- Carries the carbide nozzle of a flat-fan airless spray gun, and is turned to aim the fan.
- Must follow the common flat-tip format: 10 mm long, 12.3 mm barrel, 15 mm flange, 2 mm thick, at the rear. A nut with a 12.5 mm mouth clamps the flange on a flat gasket.
- Nozzle, bought: 6 mm h11 (5.925 to 6.000), 5.3 mm long. Its front 2.3 mm is 4.9 mm across and ends in a dome 0.8 mm high with a groove across it. The shoulder behind that is flat out to 5.7 mm.
- The fan spreads along the groove and must leave untouched; the dome needs guarding against knocks.
- Paint at 120 bar and 80 °C comes from the rear and can act over the nozzle's whole seat.
- 1,000 a year, with solvent cleaning.

Stainless 303 stands the paint and the cleaning. The holder is turned and bored, then milled with three open cuts, tumbled and passivated.

A channel 5.2 mm wide and 2.2 mm deep crosses the front and leaves an ear on each side. The fan runs along the channel, and the dome sits 1.4 mm below the ears' tips. Flats 10.6 mm apart on the ears give a grip for turning.

The nozzle goes in from behind, through a 6.1 mm H9 bore, onto a shoulder 3.7 mm from the front; its nose passes a 5 mm window. Paint can push it with 29.2 mm² × 12 MPa = 351 N. The shoulder carries that on a ring from 5 to 5.7 mm, 5.9 mm², at 60 MPa. Silver braze fills the gap of 0.05 to 0.11 mm a side, which takes up the scatter of bought nozzles. It seals and retains, while the shoulder takes the load.

The part in FreeCAD (millimetres):

```python
"""Tip holder."""

import FreeCAD as App
import Part
from FreeCAD import Vector

BREAK = 0.3
BRAZE_GAP = 0.05  # the least gap a side round the carbide nozzle
TIP_D = 12.3
TIP_L = 10
TIP_FLATS, TIP_FLATS_L, CHANNEL_W, CHANNEL_L = 10.6, 3.8, 5.2, 2.2
WINDOW_D = 5
FLANGE_D = 15
FLANGE_L = 2
INSERT_D = 6
WINDOW_L = 1.5
INSERT_BORE = INSERT_D + 2 * BRAZE_GAP


def section(*points):
    """Half a section through the Z axis, from (diameter, z) points."""
    corners = [Vector(d / 2, 0, z) for d, z in points]
    return Part.Face(Part.makePolygon(corners + corners[:1]))


flange, shoulder = TIP_L - FLANGE_L, CHANNEL_L + WINDOW_L
holder = section(
    (WINDOW_D, 0), (TIP_D - 2 * BREAK, 0), (TIP_D, BREAK), (TIP_D, flange),
    (FLANGE_D, flange), (FLANGE_D, TIP_L - BREAK), (FLANGE_D - 2 * BREAK, TIP_L),
    (INSERT_BORE + 2 * BREAK, TIP_L), (INSERT_BORE, TIP_L - BREAK),
    (INSERT_BORE, shoulder), (WINDOW_D, shoulder),
).revolve(Vector(0, 0, 0), Vector(0, 0, 1), 360)

channel = Part.makeBox(
    FLANGE_D, CHANNEL_W, CHANNEL_L, Vector(-FLANGE_D / 2, -CHANNEL_W / 2, 0)
)
flats = [
    Part.makeBox(TIP_D, TIP_D, TIP_FLATS_L, Vector(-TIP_D / 2, y, 0))
    for y in (-TIP_FLATS / 2 - TIP_D, TIP_FLATS / 2)
]

result = holder.cut(channel).cut(flats)
Part.show(result)
```
